A solenoid on 60 Hz loses its pull 120 times a second, and its core would hum against the fixed pole. Design the conductor that lies in the pole's face and delays part of the flux, so that some pull always remains: its groove is 9 mm in outer and 6.5 mm in inner diameter and 1.9 mm deep from the face on which the core lands. It sits in nitrogen or clean dry air beside a coil that is powered continuously at up to 52 °C ambient, must not rust or shed plating, and is needed 1,500 times a year.

The delay comes from a current that the alternating flux drives round the ring, so the ring must be closed and its resistance low. Bare copper gives both, and neither rusts nor needs plating in dry gas. Turning and parting off makes it in one piece, with no joint in the current's path.

It fills most of the groove. The section is 1.22 × 1.5 mm = 1.8 mm² and the mean path 24.6 mm, which gives about 0.23 milliohm.

The outside is 9.04 mm, a light press fit in the 9 mm groove, so the ring can't buzz. The 6.6 mm bore slips over the pole's middle, so only one side has to be forced.

The height of 1.5 mm leaves 0.4 mm below the pole's face. The core therefore lands on steel and not on soft copper, and there is room to stake the pole's metal over the ring.

The part in build123d (millimetres):

```python
"""Shading ring."""

from build123d import *

PRESS = 0.04
SLIP = 0.1
SHADING_D = 9
SHADING_BORE = 6.5
SHADING_H = 1.5


def turned(*outline, mode=Mode.ADD, on=Plane.XY):
    """Revolves an outline of (diameter, height) about the plane's normal."""
    with BuildSketch(Plane(on.origin, on.x_dir, -on.y_dir)) as section:
        Polygon(*[(d / 2, z) for d, z in outline], align=None)
    revolve(section.sketch, Axis(on.origin, on.z_dir), mode=mode)


def ring(d, bore, low, high, mode=Mode.ADD):
    turned((bore, low), (d, low), (d, high), (bore, high), mode=mode)


d = SHADING_D + PRESS
bore = SHADING_BORE + SLIP
length = SHADING_H

with BuildPart() as p:
    ring(d, bore, 0, length)

result = p.part
```
